Right-hand wall of a bedside cabinet, 435 mm high and 347 mm deep. Heights count from its foot, depths from its front edge.

These enter its inner face by 6 mm:
- a 6 mm shelf on two rails, from height 0 to 25, over the full depth; the rails lie at front and rear, each 70 mm deep;
- a drawer frame 22 mm thick, underside at 277, from the front edge;
- a top frame 22 mm thick, upper face at 435, starting at depth 18.

A drawer front closes into the first 18 mm of depth beside the top frame, with a 2 mm gap through which one can see. A 4 mm back panel reaches 11.8 mm into the wall, flush with its rear edge. A 3 mm strip will cover the front edge from height 19 up; below that, the front rail passes in front of the wall.

The wall carries 250 N from the top down to the shelf. It may be 22 mm thick. Outside it must match lacquered walnut, through dry winters and damp summers. 2,000 a year.

Frames glued across a solid board 347 mm deep would split it as it moved, so the wall is walnut-faced plywood, 18 mm thick.

Every recess is on the inner face, so the router cuts them all in one clamping. The housings are 6 mm deep, a third of the thickness. The drawer frame's housing is 22.2 mm high, which gives 0.2 mm for glue. It runs out at the front, where the 3 mm strip hides it.

The top frame's recess stops 12 mm behind the front edge, so the gap round the drawer front shows plain wood. Its corner has the cutter's 6 mm radius and ends where the frame begins.

The back sits in a rebate 4 mm wide and 12 mm deep, leaving 6 mm of wood outside. At the foot, the 250 N bears on a shoulder 6 mm wide, mainly over the two rails: 250 / (2 x 70 x 6) = 0.30 MPa.

CAD program (CadQuery, mm):

```python
"""Side right, lying flat: x runs up from the foot, y to the rear with the front edge at y = -170, and the inner face is on z = 0."""

import cadquery as cq

DEPTH = 356
HEIGHT = 603
FIT = 0.2  # play in glued joints
OVERHANG, REAR_OVERHANG = 5, 1
LAMINATE_T = 1
CORE_T = 22
TOP_Z = HEIGHT - LAMINATE_T - CORE_T
LEG_L = 119
GLIDE_H = 4
CLEAT_T = 22
CLEAT_Z = GLIDE_H + LEG_L
CASE_Z = CLEAT_Z + CLEAT_T
SIDE_T, SIDE_H = 18, TOP_Z - CASE_Z
SIDE_EDGING_T = 3
DADO_DEEP, DADO_R = 6, 6
BACK_T, BACK_REBATE = 4, 12
FRONT_Y = -DEPTH / 2 + OVERHANG + SIDE_EDGING_T  # the plane of drawer front and parting rail
REAR_Y = DEPTH / 2 - REAR_OVERHANG
BACK_Y = REAR_Y - BACK_T
BASE_T = 19
FLOOR_T = 6
FRAME_T, FRONT_T = 22, 18
RUNNER_Z = 444  # the top of the drawer frame
RAIL_W = 56
PARTING_W = FRONT_T + RAIL_W  # the drawer front shuts against the front top rail
FRAME_Y0 = FRONT_Y + PARTING_W
hand = 1

from_foot = (False, True, False)
panel = cq.Workplane("XY", origin=(0, FRONT_Y, -SIDE_T)).box(
    SIDE_H, REAR_Y - FRONT_Y, SIDE_T, centered=False
)

# rebate for the base rails and floor
base_rebate = cq.Workplane("XY", origin=(0, 0, -DADO_DEEP)).box(
    BASE_T + FLOOR_T, DEPTH, DADO_DEEP, centered=from_foot
)
# dado for the drawer frame
frame_dado = cq.Workplane("XY", origin=(RUNNER_Z - FRAME_T - CASE_Z, 0, -DADO_DEEP)).box(
    FRAME_T + FIT, DEPTH, DADO_DEEP, centered=from_foot
)
# stopped rebate for the top frame
top_rebate = (
    cq.Workplane("XY", origin=(SIDE_H - FRAME_T, FRAME_Y0 - RAIL_W - DADO_R, -DADO_DEEP))
    .box(2 * FRAME_T, DEPTH, DADO_DEEP, centered=False)
    .edges("|Z")
    .fillet(DADO_R)
)
back_rebate = cq.Workplane("XY", origin=(0, BACK_Y, -BACK_REBATE)).box(
    SIDE_H, BACK_T, BACK_REBATE, centered=False
)

panel = panel.cut(base_rebate).cut(frame_dado).cut(top_rebate).cut(back_rebate)
if hand < 0:
    panel = panel.mirror("XZ")

result = panel
```
